The moving stage of a fork mast has two steel rails whose rear faces lie in one plane. They are 398 mm apart inside, and a flange along each rail leaves 450 mm clear between the flanges on that plane. Near the foot the rails need a crosspiece. It also carries a plastic guide that slides along the lift cylinder and steadies its top at full lift. The guide lies against the front of the crosspiece, with two M8 threads 35 mm either side of centre; the screws have 8 mm high heads. The cylinder pushes with 45 kN; allow 2 % of that, 0.9 kN, as side force fore or aft. Crossbars of the fixed stage pass 27 mm behind the rails' rear plane. 150 a year.

Depth is the tight dimension: 27 mm to the passing crossbars, with 8 mm of screw head to fit in. A 15 mm thick bar leaves 4 mm clear.

A 50 × 15 mm flat bar in S355, sawn to 450 mm, fits between the two flanges and overlaps each rail by 26 mm for welding. A standard section needs no cutting along its length.

Taken as simply supported on the rails, the bar sees 0.9 kN × 398 / 4 = 90 N m at the middle, or 48 MPa. At the screw holes the moment is lower but the section is reduced, and the stress comes out the same.

Two 9 mm holes at mid-height, 70 mm apart, take the guide's screws from behind. The guide can then be changed without touching the welds.

The part in FreeCAD (millimetres):

```python
"""Mast tie, centred on the origin: x points to the rear, y up, and z along the bar, from rail to rail."""

import FreeCAD as App
import Part
from FreeCAD import Vector


def both(v):
    return (-v, v)


AFT = Vector(1, 0, 0)
CLEAR = {3: 3.4, 4: 4.5, 5: 5.5, 6: 6.6, 8: 9, 10: 11, 12: 13.5, 16: 17.5, 20: 22}
FLANGE_Y = 225
TIE_H = 50
TIE_T = 15
GUIDE_SCREWS = both(35)


def rod(d, start, way, length):
    return Part.makeCylinder(d / 2, length, start, way)


tie = Part.makeBox(TIE_T, TIE_H, 2 * FLANGE_Y, Vector(-TIE_T / 2, -TIE_H / 2, -FLANGE_Y))
for z in GUIDE_SCREWS:
    tie = tie.cut(rod(CLEAR[8], Vector(-TIE_T / 2, 0, z), AFT, TIE_T))

result = tie
Part.show(result)
```
